- Lines a robot's hollow forearm, so that the torch cable slides past the wrist motors without touching them.
- x is measured along the forearm from the elbow's axis.
- Behind it: a hub with a 51 mm bore, ending at x = 263. The forearm holds the tube in a 55.2 mm bore from x = 265 to 286, and has a 58 mm hole round it from x = 785 on.
- In front, the torch cable must be free to bend from x = 850.
- Inside run the 28 mm torch cable and two 8 mm motor leads. The leads go out to the -y side at x = 720, with plugs up to 24 mm across, through a rubber grommet that needs a 30 mm hole.
- The cables twist and rub as the forearm rolls ±190 degrees.
- 400 a year; weight here loads the whole arm.

The tube carries no load beyond the cables, so it should be light and smooth. Drawn 6063-T6 tube is both. I saw it to 583 mm, from x = 263 to 846.

With 55 mm outside and a 2 mm wall the bore is 51 mm, the same as the hub's, so the cable meets no step between them. At the rear the tube slips into its bore with 0.2 mm of play, room for adhesive. At the front 1.5 mm remain all round, which a bead of sealant can fill.

One 30 mm hole at x = 720, in the -y wall only, lets the motor leads out. The grommet covers its edge.

The end edges are broken by 0.3 mm inside and out. That makes them safe to handle, but alone it is too little at the front: the torch cable bends over that end and rubs on it at every move, and so small a chamfer on anodised metal would wear through its jacket to the live copper. So the front gets a polyamide bush, glued in, 50.8 mm outside and 47 mm inside, with a 55 mm lip that covers the tube's end and is rounded to a 4 mm radius at its mouth. The bush reaches 15 mm into the tube, and its bore is rounded to 1.5 mm at the rear too, so that the cable doesn't catch on the 2 mm step there. The lip is 4 mm long and ends at x = 850, where the cable must be free. The bush is a turned part of its own, which I ask the forearm's designer to add to the assembly; the tube must not go into service without it. The program below draws the tube alone. Anodising hardens the surface that the cables slide on.

CAD program (build123d, mm):

```python
"""Guide tube."""

import math
from typing import NamedTuple
from build123d import *

PILOT = 0.04  # play of a spigot, off the shaft
SLOT_TRAVEL = 1  # between the centres of a locating slot's ends
LEAD_IN, EDGE_BREAK = 0.5, 0.3  # cut edges that a hand can meet are broken; on the castings, by their programs
SEAL_ENTRY, SEAL_LEAD = {20: 18, 55: 51.3, 60: 56, 65: 61, 85: 80.4}, 5  # DIN 3760 by shaft: the small end of the cone that opens the lip; its length
PITCH = {3: 0.5, 4: 0.7, 5: 0.8, 6: 1, 8: 1.25, 10: 1.5, 12: 1.75, 16: 2}
X, Y, Z, ORIGIN = Vector(1, 0, 0), Vector(0, 1, 0), Vector(0, 0, 1), Vector(0, 0, 0)


class Round(NamedTuple):
    """A turned body along z. Each step is (diameter, up to z), or (diameter, up to z, diameter there) for a cone; each groove is (root diameter, z)."""

    start: float
    outside: list
    inside: list = []
    edge: float = LEAD_IN
    grooves: list = []

    @property
    def end(self):
        return self.outside[-1][1]

    def contour(self, inner=False):
        """(radius, z) from start to end, with every square outer edge chamfered."""
        steps, sign = (self.inside, -1) if inner else (self.outside, 1)
        runs = [(s[0] / 2, z, s[-1] / 2 if len(s) > 2 else s[0] / 2, s[1]) for z, s in zip([self.start, *(s[1] for s in steps)], steps)]
        points = []
        for k, (r0, z0, r1, z1) in enumerate(runs):
            drops = (sign * (r0 - runs[k - 1][2]) if k else 9, sign * (r1 - runs[k + 1][0]) if k + 1 < len(runs) else 9)
            first, last = (max(min(self.edge, drop, (z1 - z0) / 3), 0) for drop in drops)
            points += [(r0 - sign * first, z0), (r0, z0 + first), (r1, z1 - last), (r1 - sign * last, z1)]
        return [p for p, before in zip(points, [None, *points]) if not before or math.dist(p, before) > 1e-6]


class Flat(NamedTuple):
    """A milled face or pocket: what stands between floor and top inside the corners is cut away."""

    note: str
    corners: list
    floor: float
    top: float


class Bore(NamedTuple):
    """A round face or bore. A seat is finished and has a lead-in; an island is a spigot that is left standing."""

    note: str
    d: float
    floor: float
    top: float
    open_d: float = 0
    seat: bool = False
    at: tuple = (0, 0)
    island: float = 0


class Slot(NamedTuple):
    """A finished seat that holds a pin across its width, and lets it lie anywhere along the angle."""

    note: str
    width: float
    floor: float
    top: float
    at: tuple
    angle: float


class Holes(NamedTuple):
    """Holes from top down to depth: "drill", "flat" (counterbore, spot face), "ream", "tap", "fine" (1 mm pitch) or "gland" (1.5 mm pitch)."""

    note: str
    kind: str
    d: float
    points: list
    top: float
    depth: float

    @property
    def pitch(self):
        return {"tap": PITCH.get(self.d), "fine": 1, "gland": 1.5}.get(self.kind, 0)


class Side(NamedTuple):
    """All that is machined from one direction, in the coordinates of a plane whose z points out of the metal."""

    name: str
    plane: Plane
    cuts: list


def outline(corners):
    """A face in XY through corners (x, y) or (x, y, radius)."""
    face = Face(Wire.make_polygon([(c[0], c[1], 0) for c in corners]))
    for x, y, radius in (c for c in corners if len(c) > 2 and c[2]):
        face = face.fillet_2d(radius, [face.vertices().sort_by_distance((x, y, 0))[0]])
    return face if face.normal_at().Z > 0 else -face


def prism(corners, low, high, plane=Plane.XY):
    return Solid.extrude(plane.offset(low) * outline(corners), plane.z_dir * (high - low))


def revolved(profile, plane=Plane.XY):
    """A body of revolution about the plane's z, through corners (radius, z) or (radius, z, fillet)."""
    return plane * Solid.revolve(Plane.XZ * outline(profile), 360, Axis.Z)


def removed(cut):
    """The solids that one feature takes away."""
    if isinstance(cut, Flat):
        return [prism(cut.corners, cut.floor, cut.top)]
    if isinstance(cut, Slot):
        with BuildSketch(Plane((*cut.at, cut.floor)), mode=Mode.PRIVATE) as slot:
            SlotCenterToCenter(SLOT_TRAVEL, cut.width, cut.angle)
        return [Solid.extrude(slot.sketch.face(), Z * (cut.top - cut.floor))]
    r = cut.d / 2
    if isinstance(cut, Bore):
        mouth = [(r, cut.top - LEAD_IN), (r + LEAD_IN, cut.top)] if cut.seat else [(r, cut.top)]
        return [Pos(cut.at) * revolved([(cut.island / 2, cut.floor), (r, cut.floor), *mouth, (cut.island / 2, cut.top)])]
    floor = cut.top - cut.depth
    bottom = [(0, floor)]
    if cut.pitch:
        core, drilled = r - cut.pitch / 2, floor - 3 * cut.pitch
        bottom = [(core, floor), (core, drilled), (0, drilled - core * math.tan(math.radians(20)))]
    hole = revolved([(0, cut.top), (r, cut.top), (r, floor), *bottom])
    return [Pos(point) * hole for point in cut.points]


def machine(*sides):
    """Cuts each side's faces, bores and holes from the part being built."""
    for side in sides:
        for cut in side.cuts:
            add([side.plane * solid for solid in removed(cut)], mode=Mode.SUBTRACT)


ALONG_X = Plane(ORIGIN, Y, X)
J4_BEARING_X, J4_BEARING = 178, (80, 165, 22)
J4_SHOULDER = J4_BEARING_X + J4_BEARING[2]
PASSAGE = 50  # for the torch cable, from the elbow to the flange
FOREARM_REAR, FOREARM_PILOT, GUIDE_D, GUIDE_WALL, GUIDE_END = 259, 57, 55, 2, 850
GUIDE_LIP = 4  # of the bush in the tube's front, whose round mouth keeps the torch cable off the tube's edge
GUIDE_WINDOW_X, GUIDE_WINDOW = 720, 30
GUIDE_SIDES = [Side("window", Plane.XZ, [Holes("way for the wrist's leads", "drill", GUIDE_WINDOW, [(GUIDE_WINDOW_X, 0)], GUIDE_D / 2, 10)])]
J4_FRONT_SEAL = (85, 105, 10)
J4_HUB_D = J4_FRONT_SEAL[0]
J4_HUB_TRACK = [(J4_HUB_D, FOREARM_REAR - SEAL_LEAD), (J4_HUB_D, FOREARM_REAR, SEAL_ENTRY[J4_HUB_D])]
J4_HUB = Round(J4_SHOULDER - 6, [(80 - PILOT, J4_SHOULDER), (110, J4_SHOULDER + 7), *J4_HUB_TRACK, (FOREARM_PILOT - PILOT, FOREARM_REAR + 4)], [(PASSAGE + 1, FOREARM_REAR + 4)])

with BuildPart() as tube:
    with BuildSketch(ALONG_X.offset(J4_HUB.end)):
        Circle(GUIDE_D / 2)
        Circle(GUIDE_D / 2 - GUIDE_WALL, mode=Mode.SUBTRACT)
    extrude(amount=GUIDE_END - GUIDE_LIP - J4_HUB.end)
    chamfer(tube.edges().filter_by(GeomType.CIRCLE), EDGE_BREAK)
    machine(*GUIDE_SIDES)

result = tube.part
```
